- Sits between the bottom cover of a control handle's head and a threaded boss inside it, 19.3 mm apart.
- An M2 screw passes through from the cover to the boss and pulls with about 300 N. The cover must not bend under it.
- It also supports a plastic key carrier: a plate 4 thick that lies against the boss, with an open slot 3.4 wide round the screw's axis. The plate must be held in height but carry none of the screw's force, or it would creep and the screw would come loose.
- The boss is 4 across. Room round the axis: 4.8 mm in diameter.
- Four per handle, 400 a year; hidden, indoors on a ship, whose salt air gets in at the seams.

The screw's force needs a metal path from cover to boss, and the plastic plate has to stay beside it. A stepped tube can do both, once the plate is thinned as told below. It is 19.3 long, with a 2.2 bore for the screw.

Over the last 4 mm, the plate's thickness, it narrows from 4.5 to a 3.2 neck. The neck passes through the 3.4 slot and meets the boss, while the plate rests on the shoulder. The neck is the weakest section, with a 0.5 wall and 4.2 mm² of area: 300 N gives 71 MPa, well within 6061-T6.

The neck is 4 long, and a plate of the full 4 leaves nothing for its tolerance. The plate is printed and can come out 0.25 too thick: the shoulder then squeezes it, and the screw's force goes through the plastic. So the plate must be thinned to 3.6 round its slots, on the boss's side, before the parts are made. I ask its designer for that, and keep the neck at 4 to suit. At its thickest it is then 3.85, still 0.05 less than a neck turned 0.1 too short, and the springs of the key switches press it onto the shoulder. A longer neck is no remedy: it would lower the plate and use up the switches' preload of 0.3.

The part is turned, drilled and parted off in one chucking, then tumbled. It is out of sight, and bare 6061 gets no more than shallow pits in a ship's indoor air, so it gets no coating.

The model, in build123d:

```python
"""Head spacer. Takes a head screw's force from the cover to the boss. The key carrier, once thinned round its slots, lies on its shoulder, out of that force."""

from build123d import *

CLEAR = {1.6: 1.8, 2: 2.2, 2.5: 2.7, 3: 3.4}
HEAD_BOTTOM = -8
HEAD_BOSS_Z = 13.3
HANDLE_COVER_T = 2
HEAD_SPACER_D, HEAD_SPACER_NECK_D, HEAD_SPACER_L = 4.5, 3.2, HEAD_BOSS_Z - HEAD_BOTTOM - HANDLE_COVER_T  # from the cover to the bosses
CARRIER_T = 4  # sets the neck's length: it stays 4 when the plate is thinned round its slots


def turned(points):
    """A solid of revolution about z from (radius, z) corners."""
    with BuildPart() as part:
        with BuildSketch(Plane.XZ):
            Polygon(*points, align=None)
        revolve(axis=Axis.Z)
    return part.part


bore, body, neck, shoulder = CLEAR[2] / 2, HEAD_SPACER_D / 2, HEAD_SPACER_NECK_D / 2, HEAD_SPACER_L - CARRIER_T

result = turned([(bore, 0), (body, 0), (body, shoulder), (neck, shoulder), (neck, HEAD_SPACER_L), (bore, HEAD_SPACER_L)])
```
